A four-cup glass lifter needs a small vacuum reserve that also shares the vacuum out to the cups. It rides on a 25 mm beam tube. Positions run along the tube from the lifter's pivot, heights from the tube's axis.
- Two supports at -230 and +149 offer a seat at height 28, with M6 screws from below, 19 mm each side of the tube.
- Sliding clamps pass underneath; their tops are at 27.
- Tubes to the cups leave by G1/8 fittings at -380 and 255 on the front, -300 and 200 on the back. The fittings' threads are 6 mm long.
- An ejector with a G1/4 thread stands on top at -144. An indicator at -144 and a gauge at 108 face the front, both G1/8.
- Reserve at least 0.15 litres, at -85 kPa.
- No longer than 800 mm.
- 100 a year.

A separate tank and manifold would need more joints, and every joint can leak. One extruded bar, 732 mm long, does both jobs and reaches all four outlets.

Its round bore is 19 mm, which holds about 0.2 litres. That is also the core size of a G1/2 thread, so the sawn ends are tapped directly and closed with standard plugs.

The body is 30 mm wide and high, which leaves 5.5 mm of wall at the sides. That is six turns of a G1/8 thread, and far more than the vacuum needs. All ports are drilled square to a flat face, so their sealing rings seat well.

A flange 48 wide and 8 thick runs along the bottom. The M6 threads sit in it outside the body, so the mounting screws never break into the vacuum. Its underside at 28 clears the sliding clamps by 1 mm. 6063 extrudes this section cleanly; the bar is anodised.

The part in CadQuery (millimetres):

```python
"""Vacuum tank. An extruded manifold: it stores the vacuum and leads it to the cups."""

import cadquery as cq

G18, G14, G12 = (9.7, 0.907), (13.2, 1.337), (21, 1.814)  # ISO 228 pipe threads: diameter, pitch
TANK_X, TANK_Z, TANK_W, TANK_FLANGE, TANK_BORE = (-408, 324), (28, 58), 30, (48, 8), 19
TANK_MID = sum(TANK_Z) / 2
TANK_OUTLETS = (-380, -300, 255, 200)
EJECTOR_X = -144
GAUGE_X = 108
SADDLE_X = (-230, 149)
SADDLE_BOLT = 19


def tank_body():
    (wide, thick), (low, high) = TANK_FLANGE, TANK_Z
    length, step = TANK_X[1] - TANK_X[0], low + thick
    half = [(wide / 2, low), (wide / 2, step), (TANK_W / 2, step), (TANK_W / 2, high)]
    section = half + [(-y, z) for y, z in reversed(half)]
    inner_corners = cq.selectors.BoxSelector(
        (TANK_X[0], -TANK_W / 2 - 0.1, step - 0.1), (TANK_X[1], TANK_W / 2 + 0.1, step + 0.1)
    )
    body = (
        cq.Workplane("YZ", origin=(TANK_X[0], 0, 0))
        .polyline(section)
        .close()
        .extrude(length)
        .edges("|X and (>Y or <Y)")
        .fillet(1)
        .edges("|X and >Z")
        .fillet(2)
        .edges("|X")
        .edges(inner_corners)
        .fillet(0.5)
    )
    bore = cq.Workplane("YZ", origin=(TANK_X[0], 0, TANK_MID)).circle(TANK_BORE / 2).extrude(length)
    return body.cut(bore)


TANK_PORT_Z = TANK_MID + 2

tank = tank_body()

for x, depth in zip(TANK_X, (14, -14)):
    tank = tank.cut(cq.Workplane("YZ", origin=(x, 0, TANK_MID)).circle(G12[0] / 2).extrude(depth))

for side, ports in ((-1, (*TANK_OUTLETS[::2], EJECTOR_X, GAUGE_X)), (1, TANK_OUTLETS[1::2])):
    tank = tank.cut(
        cq.Workplane("XZ")
        .pushPoints([(x, TANK_PORT_Z) for x in ports])
        .circle(G18[0] / 2)
        .extrude(-side * TANK_W / 2)
    )

tank = tank.cut(
    cq.Workplane("XY", origin=(EJECTOR_X, 0, TANK_Z[1])).circle(G14[0] / 2).extrude(-TANK_W / 2)
)

tank = tank.cut(
    cq.Workplane("XY", origin=(0, 0, TANK_Z[0]))
    .pushPoints([(x, y) for x in SADDLE_X for y in (-SADDLE_BOLT, SADDLE_BOLT)])
    .circle(6 / 2)
    .extrude(TANK_FLANGE[1])
)

result = tank
```
